Under the rim of a drone's lower deck we need a small shelf for a device that must see or be reached from below, and for a radio aerial. One shelf carries a height sensor, the other a push switch; make one part for both.

Radii count from the aircraft's centre, heights from the deck's flat underside. The deck ends at radius 174 and has two M3 threads at radius 156, 7 mm to either side of the middle. The cloth cover's elastic cord, 3 mm thick, runs under the rim at radius 172, and the hem hangs 7 mm below the deck. The shelf must pass beneath it. Inboard stands the tank, its wall at radius 162 and its top at height -5.

The device has an M12 neck with a nut 15 mm across flats, at radius 182. The aerial has a 6.35 mm neck, at radius 204. Both seat on the shelf's underside, at height -25. A thumb presses the switch with 30 N. Wet; 400 a year.

A Z of 2 mm 5052-H32 does it: laser-cut, bent twice on a 2 mm radius and anodised. This alloy bends well and stands the wet.

The upper flange lies against the deck, with two 3.4 mm holes for its screws. These need button heads: 1.65 mm high, they stay over 1 mm clear of the tank's top, which 3 mm cap heads would reach. The web drops at radius 165. Its outer face is at 166, which keeps it 4.5 mm inside the cover's cord, and its inner face, at 164, clears the tank by 2 mm. The shelf then runs out under the hem to radius 211, 7 mm past the aerial's centre.

The device's hole is 12.5 mm and the aerial's 6.5 mm. Both pass their necks freely, and the nuts clamp from above.

The strip is 32 mm wide. A 30 N push acts 26 mm beyond the screws. Across their holes 25 mm of metal remains, so the stress is at most about 46 MPa, a quarter of yield.

CAD program (build123d, mm):

```python
"""Sensor bracket. Origin at the frame's centre, on the lower plate's underside."""

from build123d import *

M3_CLEAR = 3.4
SHEET_T, SHEET_BEND_R = 2, 2
SONAR_OUT, SONAR_DROP, SONAR_WEB, SONAR_SCREW, SONAR_BRACKET_W, SONAR_HOLE = 182, 25, 165, (156, 7), 32, 12.5
WHIP_OUT = 204
WHIP_HOLE = 6.5
SIDES = (-1, 1)


def bent_strip(points, width, thickness, radius):
    """Sheet bent along the (x, z) corners of its middle line."""
    with BuildPart() as strip:
        with BuildLine(Plane.XZ) as middle:
            FilletPolyline(*points, radius=radius + thickness / 2)
        with BuildSketch(Plane(middle.wire() @ 0, x_dir=(0, 1, 0), z_dir=middle.wire() % 0)):
            Rectangle(width, thickness)
        sweep(path=middle.wire())
    return strip.part


SONAR_LINE = [(SONAR_SCREW[0] - 6, -SHEET_T / 2), (SONAR_WEB, -SHEET_T / 2), (SONAR_WEB, SHEET_T / 2 - SONAR_DROP), (WHIP_OUT + 7, SHEET_T / 2 - SONAR_DROP)]

with BuildPart() as bracket:
    add(bent_strip(SONAR_LINE, SONAR_BRACKET_W, SHEET_T, SHEET_BEND_R))
    with Locations(*[(SONAR_SCREW[0], s * SONAR_SCREW[1]) for s in SIDES]):
        Hole(M3_CLEAR / 2)
    with Locations((SONAR_OUT, 0)):
        Hole(SONAR_HOLE / 2)
    with Locations((WHIP_OUT, 0)):
        Hole(WHIP_HOLE / 2)

result = bracket.part
```
